A robot's base joint has a motor shaft with a 21 mm bore that spins at up to 4,700 rpm, and the arm's cables pass through it. Something has to keep them from touching it.

Depths count from the reducer's output face. A hub that turns with the output holds your part in a 20.04 mm hole, 0.3 to 4.5 mm deep. At the far end, the encoder's back has a 20.2 mm guide hole, 106.5 to 108 mm deep. Your part turns in that hole at joint speed, 350°/s at most, through 340°.

A 10 mm harness and a 4 mm air tube lie side by side inside and slide a little as the joint turns. The space is dry at the encoder and close to greased parts at the reducer. Twenty a year.

The part has to bridge about 100 mm between hub and encoder inside a spinning bore, so it should be stiff and thin. I use drawn 304 stainless tube, 20 mm outside with a 1 mm wall. It needs no coating.

Outside, it leaves 0.5 mm all round to the shaft. It bonds into the hub with 0.04 mm of play and turns freely in the encoder's hole with 0.2 mm. Inside, 18 mm takes the harness and air tube, 14 mm together, with 4 mm to spare for movement.

At 108 mm long it starts level with the hub's front and passes right through the encoder's back, so no part of the spinning shaft is exposed to the cables.

It is sawn to length, linished at the hub's end and tumbled. Drawn tube comes about 0.1 mm over or under size, and an oversize one wouldn't enter the 20.04 mm hole, so the last 5 mm at that end are brought down to 20.00 mm at most. An undersize one sits looser, and a gap-filling retaining compound takes that up. The tumbling takes the burrs off both ends, where the cables rub.

The model, in OpenSCAD:

```openscad
// Cable liner 32. z counts from the encoder's end, 108.3 mm below the reducer's output face, toward the hub.

$fn = 96;

gear_long = 34;
motor_long = 35;
brake = 14;
encoder = 8;
bearing_long = 7;  // 6805
setback = 6;
bore = 21;
LINER_WALL = 1;

can_floor = setback + motor_long + 2;
can_long = can_floor + bearing_long + 2;
tail_end = can_long + brake + encoder;
liner_d = bore - 1;
liner_long = gear_long + tail_end;

eps = 0.01;

module sleeve(outer, inner, long) {
    difference() {
        cylinder(d = outer, h = long);
        if (inner > 0)
            translate([0, 0, -eps])
                cylinder(d = inner, h = long + 2 * eps);
    }
}

// A steel tube that keeps the cables off a spinning hollow shaft.
module liner(d, long) {
    sleeve(d, d - 2 * LINER_WALL, long);
}

liner(liner_d, liner_long);
```
